We need the housing ring of a wrist force sensor, 1,000 a year. Heights are from the robot face.

- Base: 74 mm outside, 66 mm bore, rim at 16, floor at 6.7. A notch at 45°, 15 mm wide and open from 7.5 up, lets the gland out. Radial M3 x 8 screws at 11.75, from 15° every 60°; 3 mm dowel at radius 29.5, 165°, up to 12.2.
- Measuring disc: 65 mm, underside at 22; M4 x 14 screws through its 7 mm at radius 28, 15.5° either side of each diagonal; 2.5 mm dowels at radius 30.3, 143° and 307°. It flexes near 0°, 90°, 180° and 270°.
- Moving flange: 64 mm, top at 41. Lip seal: 69.5 mm over its back, 2.3 mm high, from 34.
- Board: 48.5 mm, top at 14.3, M2 screws on 43 mm at 0°, 120°, 240°; earth screw at 67.5°.
- Lid: top at 9, M2 screws on 58 mm from 0° every 90°, O-ring 51 x 1.
- Gland: M8 x 1 at 45°, height 14.5.

Coolant outside, dry inside; 400 N, 8 N m.

Almost everything in the sensor locates on this ring, so it is turned from thick 6061-T6 tube, then milled and tapped, and anodised black.

The 66 mm upper bore leaves 1 mm round the moving flange and a 4 mm wall. A 69 mm groove, 2.5 mm wide, holds the lip seal. The measuring disc rests on a ledge at 22 mm, where the M4 screws get 7 mm of thread. Pockets 1.5 mm deep keep the ledge clear of the parts of the disc that flex.

Lower down, four lugs remain between milled arc pockets: three for the board and one for the earth screw, where the metal must stay free of anodising. The foot is a 65.92 mm spigot with a shoulder that stands on the base's rim. Its radial M3 holes are blind, so coolant in the base cannot pass through them.

The lid's O-ring groove is 0.75 mm deep, a 25 % squeeze. The gland has a flat 13 mm seat, with a 17 mm recess outside it for a socket spanner.

CAD program (CadQuery, mm):

```python
"""Sleeve."""

import math
import cadquery as cq

HOUSING_D = 74
SLEEVE_TOP = 40
SLEEVE_BORE = 66
SHOULDER_Z = 7.5  # lower edge of the band, a plastic strip round the base that covers the radial screws
EDGE = 0.4  # chamfer of outer edges
LEAD_IN = 0.3  # chamfer of bores and spigots
BAND_W = 8.5  # its seat, between the base's shoulder and the sleeve
SEAM_Z = SHOULDER_Z + BAND_W  # the sleeve stands on the base's rim
RECESS_CORNER = 0.4
TAP_DRILL = {2: 1.6, 3: 2.5, 4: 3.3, 5: 4.2, 8: 7}
TAP_ROOM = {2: 0.8, 3: 1, 4: 1.4, 5: 1.5}
DRILL_ANGLE = 140
FLAT = 180
REAM_ROOM = 0.6  # drilled beyond a blind reamed hole
REAM_STOCK = 0.1  # on the diameter
DOWEL_D = 3
DOWEL_PRESS = 0.02  # the hole that holds a dowel is reamed this much under
DOWEL_SLIP = 0.03  # and one that slides on it this much over
RIM_DOWEL_D = 2.5
O_GROOVE_W = 1.3
O_GROOVE_DEPTH = 0.75  # 25 % squeeze
LID_RING_BORE = 51
PAD_ANGLE = 45
RIM_PCD = 56
RIM_THREAD = 4
RIM_SPREAD = 15.5  # degrees to each side of a diagonal
RIM_SCREW_ANGLES = [PAD_ANGLE + 90 * k + side * RIM_SPREAD for k in range(4) for side in (-1, 1)]
RIM_DOWEL_R = 30.3
RIM_DOWEL_SKEW = 8  # degrees from a diagonal: clear of the radial pin that the disc has there, and the disc fits one way only
RIM_DOWEL_ANGLES = [PAD_ANGLE + 90 + RIM_DOWEL_SKEW, PAD_ANGLE + 270 - RIM_DOWEL_SKEW]
CUP_BORE = 66
BASE_DOWEL_R = 29.5
BASE_DOWEL_ANGLE = 165
SLEEVE_THREAD = 3
SLEEVE_SCREW_COUNT = 6
SLEEVE_SCREW_Z = SHOULDER_Z + BAND_W / 2
FOOT_Z = 9
FOOT_D = CUP_BORE - 0.08
LEDGE_Z = 22
ROOM_D = 49
LUG_Z = 14.3
LUG_TOP = 19.5
LUG_BORE = 39
LUG_MARGIN = 22.5  # degrees from a lug to the centre of a pocket's end
RELIEF_W = 10  # arc pockets leave the lugs standing, and keep the ledge clear of the parts of the disc that flex
RELIEF_R = (ROOM_D - RELIEF_W) / 2
LEAF_RELIEF_R = 27.5
LEAF_RELIEF_ARC = 26
LEAF_RELIEF_DEPTH = 1.5
RIM_THREAD_DEPTH = 8.1
RIM_DOWEL_DEPTH = 5
SLEEVE_THREAD_DEPTH = 5.5
FOOT_DOWEL_DEPTH = 4
SMALL_THREAD = 2
LID_PCD = 58
LID_SCREW_COUNT = 4
LID_THREAD_DEPTH = 4.7
CABLE_ANGLE = 45
CABLE_Z = 14.5
GLAND_THREAD = 8  # M8 x 1
GLAND_SEAT_R = 32.4
GLAND_SEAT_D = 13
SPANNER_D = 17  # room in the wall for a socket on the gland's body
SPANNER_R = 34
GLAND_TAP_DEPTH = 7
GLAND_DRILL_DEPTH = 10
SLEEVE_SCREW_ANGLE = CABLE_ANGLE + 180 / SLEEVE_SCREW_COUNT
SEAL_Z = 34
SEAL_GROOVE_D = 69
SEAL_GROOVE_W = 2.5
BOARD_TURN = 90
BOARD_PCD = 43
BOARD_SCREW_COUNT = 3
BOARD_SCREW_ANGLE = 90
ENTRY_ANGLE = BOARD_TURN - CABLE_ANGLE
EARTH_ANGLE = ENTRY_ANGLE / 2


def polar(radius, angle, z=0):
    return (radius * math.cos(math.radians(angle)), radius * math.sin(math.radians(angle)), z)


def radial(radius, angle, z):
    """A place on a cylinder, with its z pointing outward and its y up."""
    return cq.Plane(origin=polar(radius, angle, z), xDir=polar(1, angle + 90), normal=polar(1, angle))


def drill_point(d, angle=DRILL_ANGLE):
    return round(d / 2 / math.tan(math.radians(angle / 2)), 3)


def bore_shape(steps, mouth, point=DRILL_ANGLE):
    """A hole down from z = 0 in steps of (diameter, depth), with a 90 degree mouth and the drill's point."""
    first, (last, deepest) = steps[0][0], steps[-1]
    outline, z = [(0, 0), (mouth / 2, 0)], (first - mouth) / 2
    for d, depth in steps:
        outline += [(d / 2, z), (d / 2, -depth)]
        z = -depth
    outline.append((0, -deepest - drill_point(last, point)))
    return cq.Workplane("XZ").polyline(list(dict.fromkeys(outline))).close().revolve(360, (0, 0, 0), (0, 1, 0)).val()


def tapped_hole(d, depth, mouth=None):
    return bore_shape([(d, depth), (TAP_DRILL[d], depth + TAP_ROOM[d])], mouth or d + LEAD_IN)


def reamed_hole(d, depth, mouth):
    return bore_shape([(d, depth), (round(d, 1) - REAM_STOCK, depth + REAM_ROOM)], mouth)


def through_hole(d, depth, lead=LEAD_IN):
    return bore_shape([(d, depth)], d + 2 * lead, point=FLAT)


def cut_at(body, tool, places):
    """The body, less the tool at each of the places."""
    for place in places:
        body = body.cut(tool.moved(place))
    return body


def downward(points):
    """Places for holes that go down from the points."""
    return [cq.Location(cq.Vector(*point)) for point in points]


def upward(points):
    """Places for holes that go up from the points."""
    return [cq.Location(cq.Vector(*point), cq.Vector(1, 0, 0), 180) for point in points]


def arc_slot(radius, first, last, width, z):
    """The outline of a slot along an arc, with round ends, at height z."""
    inner, outer, middle = radius - width / 2, radius + width / 2, (first + last) / 2
    tip_r, tip_angle = math.hypot(radius, width / 2), math.degrees(math.atan2(width / 2, radius))
    return (
        cq.Workplane("XY", origin=(0, 0, z))
        .moveTo(*polar(outer, first)[:2])
        .threePointArc(polar(outer, middle), polar(outer, last))
        .threePointArc(polar(tip_r, last + tip_angle), polar(inner, last))
        .threePointArc(polar(inner, middle), polar(inner, first))
        .threePointArc(polar(tip_r, first - tip_angle), polar(outer, first))
        .close()
    )


def lug_angles():
    """The lugs for the board's screws and the earth screw, as they lie in the sleeve."""
    on_board = [EARTH_ANGLE, *(BOARD_SCREW_ANGLE + k * 360 / BOARD_SCREW_COUNT for k in range(BOARD_SCREW_COUNT))]
    return sorted((BOARD_TURN - angle) % 360 for angle in on_board)


def relief_arcs():
    """First and last angle of each pocket between the lugs."""
    lugs = lug_angles()
    return [(first + LUG_MARGIN, last - LUG_MARGIN) for first, last in zip(lugs, [*lugs[1:], lugs[0] + 360])]


def sleeve_screw_angles():
    return [SLEEVE_SCREW_ANGLE + k * 360 / SLEEVE_SCREW_COUNT for k in range(SLEEVE_SCREW_COUNT)]


r, bore, foot, room, lug, groove = HOUSING_D / 2, SLEEVE_BORE / 2, FOOT_D / 2, ROOM_D / 2, LUG_BORE / 2, SEAL_GROOVE_D / 2
rim_thread, rim_dowel = tapped_hole(RIM_THREAD, RIM_THREAD_DEPTH), reamed_hole(RIM_DOWEL_D - DOWEL_PRESS, RIM_DOWEL_DEPTH, RIM_DOWEL_D + 2 * LEAD_IN)
lug_thread, lid_thread = through_hole(SMALL_THREAD, LUG_TOP - LUG_Z, LEAD_IN / 2), tapped_hole(SMALL_THREAD, LID_THREAD_DEPTH)
sleeve_thread, foot_dowel = tapped_hole(SLEEVE_THREAD, SLEEVE_THREAD_DEPTH), reamed_hole(DOWEL_D + DOWEL_SLIP, FOOT_DOWEL_DEPTH, DOWEL_D + 2 * LEAD_IN)
gland_thread = bore_shape([(GLAND_THREAD, GLAND_TAP_DEPTH), (TAP_DRILL[GLAND_THREAD], GLAND_DRILL_DEPTH)], GLAND_THREAD + LEAD_IN)
lid_groove = (
    cq.Workplane("XY", origin=(0, 0, FOOT_Z))
    .circle(LID_RING_BORE / 2 + O_GROOVE_W)
    .circle(LID_RING_BORE / 2)
    .extrude(O_GROOVE_DEPTH)
)

outline = [
    (room + LEAD_IN, FOOT_Z), (foot - EDGE, FOOT_Z), (foot, FOOT_Z + EDGE), (foot, SEAM_Z), (r, SEAM_Z), (r, SLEEVE_TOP - EDGE), (r - EDGE, SLEEVE_TOP),
    (bore + LEAD_IN / 2, SLEEVE_TOP), (bore, SLEEVE_TOP - LEAD_IN / 2), (bore, SEAL_Z + SEAL_GROOVE_W), (groove, SEAL_Z + SEAL_GROOVE_W), (groove, SEAL_Z),
    (bore, SEAL_Z), (bore, LEDGE_Z), (room + LEAD_IN, LEDGE_Z), (room, LEDGE_Z - LEAD_IN), (room, LUG_TOP), (lug, LUG_TOP), (lug, LUG_Z), (room, LUG_Z),
    (room, FOOT_Z + LEAD_IN),
]
section = cq.Sketch().polygon([*outline, outline[0]])
for corner in ((foot, SEAM_Z, 0), (bore, LEDGE_Z, 0)):
    section = section.reset().vertices(cq.selectors.NearestToPointSelector(corner)).fillet(RECESS_CORNER)
sleeve = cq.Workplane("XZ").placeSketch(section.reset()).revolve(360, (0, 0, 0), (0, 1, 0))

for first, last in relief_arcs():
    sleeve = sleeve.cut(arc_slot(RELIEF_R, first, last, RELIEF_W, LUG_Z).extrude(LUG_TOP - LUG_Z))
for angle in (0, 90, 180, 270):
    leaf_relief = arc_slot(LEAF_RELIEF_R, angle - LEAF_RELIEF_ARC / 2, angle + LEAF_RELIEF_ARC / 2, RELIEF_W, LEDGE_Z)
    sleeve = sleeve.cut(leaf_relief.extrude(-LEAF_RELIEF_DEPTH))

sleeve = cut_at(sleeve, rim_thread, downward([polar(RIM_PCD / 2, angle, LEDGE_Z) for angle in RIM_SCREW_ANGLES]))
sleeve = cut_at(sleeve, rim_dowel, downward([polar(RIM_DOWEL_R, angle, LEDGE_Z) for angle in RIM_DOWEL_ANGLES]))
sleeve = cut_at(sleeve, lug_thread, upward([polar(BOARD_PCD / 2, angle, LUG_Z) for angle in lug_angles()]))

sleeve = sleeve.cut(lid_groove)
sleeve = cut_at(sleeve, lid_thread, upward([polar(LID_PCD / 2, k * 360 / LID_SCREW_COUNT, FOOT_Z) for k in range(LID_SCREW_COUNT)]))
sleeve = cut_at(sleeve, foot_dowel, upward([polar(BASE_DOWEL_R, BASE_DOWEL_ANGLE, FOOT_Z)]))

sleeve = cut_at(sleeve, sleeve_thread, [cq.Location(radial(foot, angle, SLEEVE_SCREW_Z)) for angle in sleeve_screw_angles()])

gland_seat = radial(GLAND_SEAT_R, CABLE_ANGLE, CABLE_Z)
sleeve = sleeve.cut(cq.Workplane(gland_seat).circle(GLAND_SEAT_D / 2).extrude(r))
sleeve = cut_at(sleeve, gland_thread, [cq.Location(gland_seat)])
sleeve = sleeve.cut(cq.Workplane(radial(SPANNER_R, CABLE_ANGLE, CABLE_Z)).circle(SPANNER_D / 2).extrude(r))

result = sleeve
```
